- Leads a fan's air into a motor's four corner ducts, and carries the terminal box on top.
- Datum: stator end face and shaft axis, in mm.
- Stator: 260 square; M8 screws at (±115, ±52), dowels at (119, 34) and (-119, -34), ducts outside radius 129.5.
- Inside: a bearing shield of radius 113, with ears 122 wide reaching 120 up and down over the first 15; behind it a cover to depth 100.
- Fan: 200 across, 60 long, on a rear plate with four M6 screws 120 from the axis.
- Box: three-stud terminal board, earth screw, cable clamp, two M16 x 1.5 sockets through the floor, three 7 mm leads from below in a bushing for a 25 mm hole, a 1 inch conduit fitting on each side.
- Lid: 255 x 156 on a gasket, with six M4 screws at 0 and ±121.5 across, 22 and 164 behind the stator's end face.
- Limits: 210 above the axis, 200 long.
- Coolant mist; 400 a year.

Tunnel and box share a wall, so one casting serves both. A356 in sand suits 400 a year and this much coring. It parts through the axis, with 1° of draft on the sides. The conduit pads stand 2.4 to 3.6 mm proud of those sides, above the parting, and would lock the pattern in the sand: they must be loose pieces on it.

The tunnel is 172 mm long: the 60 mm fan then starts at 112, clear of the cover at 100. Walls are 5.5 mm, and 7 at the box's front and rear. Screw lugs stand at the sides and stop at radius 117, 4 mm off the shield, so the corners stay open for air.

The box floor lies 120 mm above the axis and the rim at 177, which gives 57 mm for studs and bent leads. Bosses on the floor carry board, earth and clamp at one milled height. The sockets get 7 mm of thread. A 25 mm hole passes the leads.

Each side has a flat pad with a 43.5 mm opening and four M4 threads, for a plate that carries the conduit fitting.

CAD program (build123d, mm):

```python
"""Rear housing. z = 0 is the stator's end face; z runs rearward along the shaft's axis, and y is up."""

from functools import cache
from math import cos, radians, sin, tan
from build123d import *

FRAME, CORNER_R = 260, 155
FLAT = FRAME / 2
LUG_AT = (115, 52)  # M8 screws of the rear housing
LUGS = [(a * LUG_AT[0], b * LUG_AT[1]) for b in (1, -1) for a in (1, -1)]
DOWEL_HOLE = 6.2
HOUSING_DOWEL = (119, 34)
HOUSING_DOWELS = [(a * HOUSING_DOWEL[0], a * HOUSING_DOWEL[1]) for a in (1, -1)]
CAST_CLEAR = 4  # between the rough faces of rear shield and housing
BELL_FLANGE_R = 113
EAR_W = 122
EAR_L = 15
LEAD_EXIT, LEAD_AT, LEAD_HOLE = (15, 79), 95, 25  # the winding's leads leave through the shield's back, and rise to the box behind it
HOUSING_L, HOUSING_SIDE, DRAFT, WALL = 172, 131, 1, 5.5
BOX_FRONT, BOX_TOP, BOX_BLEND = 15, 177, 3
FLOOR, BOX_WALL, PAD_TOP = 120, 7, 130
LUG_L, LUG_IN, SPOT, COVER_BOSS_L = 22, BELL_FLANGE_R + CAST_CLEAR, 15, 22
LID_L = 156
LID_AT = BOX_FRONT + LID_L / 2
LID_SCREWS = [(x, z) for x in (-121.5, 0, 121.5) for z in (-71, 71)]
ENTRY = 68
ENTRY_AT = 132.5
ENTRY_HIGH = 142
ENTRY_FACE = 131.5
ENTRY_SCREW = 26
ENTRY_OPENING = 43.5
ENTRY_SCREWS = [(a * ENTRY_SCREW, b * ENTRY_SCREW) for a in (1, -1) for b in (1, -1)]
COVER_SCREWS = [(120, 0), (0, 120), (-120, 0), (0, -120)]
BOARD_AT = (-35, 120)
BOARD_ANGLE = 45
STUD_PITCH = 30
BOARD_SCREWS = [(BOARD_AT[0] + d * sin(radians(BOARD_ANGLE)), BOARD_AT[1] + d * cos(radians(BOARD_ANGLE))) for d in (-STUD_PITCH / 2, STUD_PITCH / 2)]
SIGNAL_SOCKET, FAN_SOCKET, SOCKET_SEAT, SOCKET_BOSS = (96, 80), (60, 85), 121.5, 26
SOCKET_THREAD = 16
SOCKET_L = SOCKET_SEAT - FLOOR + WALL
EARTH_AT = (-50, 153)
CLAMP_AT = -112
CLAMP_REACH = 15.5
CLAMP_SCREW = (CLAMP_AT, ENTRY_AT - CLAMP_REACH)
PITCH = {3: 0.5, 4: 0.7, 5: 0.8, 6: 1, 8: 1.25, 10: 1.5, 12: 1.75, 16: 1.5}
TAP_DRILL = {3: 2.5, 4: 3.3, 5: 4.2, 6: 5, 8: 6.8, 10: 8.5, 16: 14.5}
CLEAR = {3: 3.4, 4: 4.5, 5: 5.5, 6: 6.6, 8: 9, 10: 11, 12: 13.5}
THREAD_DEEP = {"disc": 14, "cleat": 8, "resolver cover": 10, "lid": 10, "entry": 9, "rear cover": 15, "board": 9.5, "trim": 12, "earth": 10, "clamp": 8}
UP = (Align.CENTER, Align.CENTER, Align.MIN)
DOWN = (Align.CENTER, Align.CENTER, Align.MAX)


def profile(points, plane=Plane.XZ):
    """A polygon; a third number rounds that corner."""
    with BuildSketch(plane) as section:
        Polygon(*[p[:2] for p in points], align=None)
        for p in points:
            if len(p) == 3:
                fillet(section.vertices().sort_by_distance(p[:2])[0], p[2])
    return section.sketch


def drill_depth(d, thread):
    return thread + 2.5 * PITCH[d]


@cache
def tapped(d, thread):
    """A blind tapped hole below z = 0, with its tap drill's point."""
    core, deep = TAP_DRILL[d] / 2, drill_depth(d, thread)
    with BuildPart() as hole:
        revolve(profile([(0, 0), (d / 2, 0), (d / 2, -thread), (core, -thread), (core, -deep), (0, -deep - core * tan(radians(20)))]), Axis.Z)
    return hole.part


def side_at(y, inset=0):
    """Half the housing's width: its sides lean in from the parting through the axis."""
    return HOUSING_SIDE - inset - abs(y) * tan(radians(DRAFT))


def housing_section(inset=0, top=None):
    """The body's outline with drafted sides; with top, its upper half rises square to that height."""
    low, high = inset - FLAT, top or FLAT - inset
    with BuildSketch() as keep:
        Circle(CORNER_R - inset)
        if top:
            Rectangle(2 * FRAME, FRAME, align=(Align.CENTER, Align.MIN))
    with BuildSketch() as section:
        right = [(side_at(low, inset), low), (side_at(0, inset), 0), (side_at(high, inset), high)]
        Polygon(*right, *[(-x, y) for x, y in right[::-1]], align=None)
        add(keep.sketch, mode=Mode.INTERSECT)
    return section.sketch


def floor_plane(y):
    """A level plane in the terminal box: x across, y toward the front, z up."""
    return Plane(origin=(0, y, 0), x_dir=(1, 0, 0), z_dir=(0, 1, 0))


def on_floor(y, places):
    return [floor_plane(y).location * Pos(x, -z) for x, z in places]


def entry_plane(side, x=ENTRY_FACE):
    return Plane(origin=(side * x, ENTRY_HIGH, ENTRY_AT), x_dir=(0, 0, -side), z_dir=(side, 0, 0))


def housing_block(stock=0):
    """The housing's outside, without the entry pads."""
    lean = tan(radians(DRAFT))
    with BuildPart() as box:
        extrude(housing_section(top=BOX_TOP + stock), HOUSING_L + stock)
        front = [(0, BOX_FRONT - BOX_TOP * lean), (FRAME, BOX_FRONT + (FRAME - BOX_TOP) * lean), (FRAME, FRAME), (0, FRAME)]
        extrude(profile(front, Plane.YZ), FRAME, both=True, mode=Mode.INTERSECT)
        fillet([e for e in box.faces().sort_by(Axis.Z)[0].edges() if abs(e.center().X) > FLAT / 2], 3)
    with BuildPart() as block:
        extrude(Pos(0, 0, -stock) * housing_section(), HOUSING_L + 2 * stock)
        add(box.part)
        fillet([e for e in block.edges() if abs(e.center().Z - BOX_FRONT) < 2 and e.length > 20 and e.center().Y < FLAT + 1], BOX_BLEND)
    return block.part


def air_tunnel(beyond=1):
    """The room for shield and fan, with the lugs and bosses that stand in it."""
    ceiling, wall_end = FLOOR - WALL, BOX_FRONT + BOX_WALL
    with BuildPart() as middle:
        extrude(Pos(0, 0, wall_end) * housing_section(WALL, ceiling), HOUSING_L - BOX_WALL - wall_end)
        fillet(middle.edges().filter_by(Axis.Z).group_by(Axis.Y)[-1], 6)
    with BuildPart() as tunnel:
        extrude(Pos(0, 0, -beyond) * housing_section(WALL), HOUSING_L + 2 * beyond)
        with Locations((0, ceiling, EAR_L + CAST_CLEAR)):
            Box(FRAME, FRAME, FRAME, align=(Align.CENTER, Align.MIN, Align.MIN), mode=Mode.SUBTRACT)
        add(middle.part)
        with BuildSketch(Plane.XY.offset(-beyond)):
            with Locations(*[(a * (LUG_AT[0] + 10), b * (LUG_AT[1] + HOUSING_DOWEL[1]) / 2) for a in (1, -1) for b in (1, -1)]):
                RectangleRounded(38, 34, 9)
            Circle(LUG_IN, mode=Mode.SUBTRACT)
        extrude(amount=beyond + LUG_L + 1.5, mode=Mode.SUBTRACT)
        with BuildSketch(Plane.XY.offset(HOUSING_L + beyond)):
            with PolarLocations(COVER_SCREWS[0][0] + 4, len(COVER_SCREWS)):
                SlotOverall(24, 16)
        extrude(amount=-beyond - COVER_BOSS_L, mode=Mode.SUBTRACT)
    return tunnel.part


FLOOR_BOSSES = [*[(p, 16, PAD_TOP) for p in (*BOARD_SCREWS, EARTH_AT)], (CLAMP_SCREW, 12, PAD_TOP), *[(p, SOCKET_BOSS, SOCKET_SEAT) for p in (SIGNAL_SOCKET, FAN_SOCKET)]]
FLOOR_THREADS = [(5, "board", BOARD_SCREWS), (6, "earth", [EARTH_AT]), (4, "clamp", [CLAMP_SCREW])]
LEAD_RISE = (LEAD_EXIT[0], LEAD_AT)
LID_HOLES = [(x, LID_AT + z) for x, z in LID_SCREWS]


def terminal_room(beyond=1, stock=0):
    """The terminal box's inside, with its bosses and both entries."""
    front, rear, top = BOX_FRONT + BOX_WALL, HOUSING_L - BOX_WALL, BOX_TOP + beyond
    with BuildPart() as room:
        with Locations((0, FLOOR, front)):
            Box(2 * side_at(BOX_TOP, WALL), top - FLOOR, rear - front, align=(Align.CENTER, Align.MIN, Align.MIN))
        fillet(room.faces().sort_by(Axis.Y)[0].edges(), 3)
        with Locations(*on_floor(FLOOR - 1, LID_HOLES)):
            Cylinder(6, top, align=UP, mode=Mode.SUBTRACT)
        extrude(profile([(FLOOR, front), (FLOOR, front + CAST_CLEAR), (FLOOR + 3 * CAST_CLEAR, front)], Plane.YZ), EAR_W / 2 + 20, both=True, mode=Mode.SUBTRACT)
        for place, d, high in FLOOR_BOSSES:
            with Locations(*on_floor(FLOOR, [place])):
                Cone(d / 2 + 0.5, d / 2 + 0.5 - 0.05 * (high + stock - FLOOR), high + stock - FLOOR, align=UP, mode=Mode.SUBTRACT)
        with Locations((*COVER_SCREWS[1], HOUSING_L)):
            Cylinder(7.5, COVER_BOSS_L, align=DOWN, mode=Mode.SUBTRACT)
        with Locations(*[entry_plane(side).location * Pos(x, y) for side in (1, -1) for x, y in ENTRY_SCREWS]):
            Cylinder(5.5, 14.5, align=DOWN, mode=Mode.SUBTRACT)
        with Locations(*[entry_plane(side, ENTRY_FACE + beyond).location for side in (1, -1)]):
            Cylinder(ENTRY_OPENING / 2, beyond + 15, align=DOWN)
    return room.part


def entry_pads(stock=0):
    with BuildPart() as pads:
        for side in (1, -1):
            with BuildSketch(entry_plane(side, ENTRY_FACE + stock)):
                RectangleRounded(ENTRY + 1, ENTRY + 1, 4.5)
            extrude(amount=-stock - WALL)
    return pads.part


with BuildPart() as housing:
    add([housing_block(), entry_pads()])
    add([air_tunnel(), terminal_room()], mode=Mode.SUBTRACT)
    with Locations(*[(x, y, LUG_L + 2) for x, y in LUGS]):
        Cylinder(CLEAR[8] / 2, LUG_L + 2, align=DOWN, mode=Mode.SUBTRACT)
        Cylinder(SPOT / 2, 2, align=DOWN, mode=Mode.SUBTRACT)
    with Locations(*HOUSING_DOWELS):
        Cylinder(DOWEL_HOLE / 2, LUG_L + 2, align=UP, mode=Mode.SUBTRACT)
    with Locations(*[(x, y, HOUSING_L) for x, y in COVER_SCREWS[::2]]):
        Hole(6 / 2, COVER_BOSS_L + 1)
    with Locations(*[(x, y, HOUSING_L) for x, y in COVER_SCREWS[1::2]]):
        add(tapped(6, THREAD_DEEP["rear cover"]), mode=Mode.SUBTRACT)
    with Locations(*on_floor(BOX_TOP, LID_HOLES)):
        add(tapped(4, THREAD_DEEP["lid"]), mode=Mode.SUBTRACT)
    for d, kind, places in FLOOR_THREADS:
        with Locations(*on_floor(PAD_TOP, places)):
            add(tapped(d, THREAD_DEEP[kind]), mode=Mode.SUBTRACT)
    with Locations(*on_floor(FLOOR, [LEAD_RISE])):
        Hole(LEAD_HOLE / 2, WALL + 1)
    with Locations(*on_floor(SOCKET_SEAT, [SIGNAL_SOCKET, FAN_SOCKET])):
        Hole(SOCKET_THREAD / 2, SOCKET_L + 1)
    for side in (1, -1):
        with Locations(entry_plane(side)):
            with Locations(*ENTRY_SCREWS):
                add(tapped(4, THREAD_DEEP["entry"]), mode=Mode.SUBTRACT)

result = housing.part
```
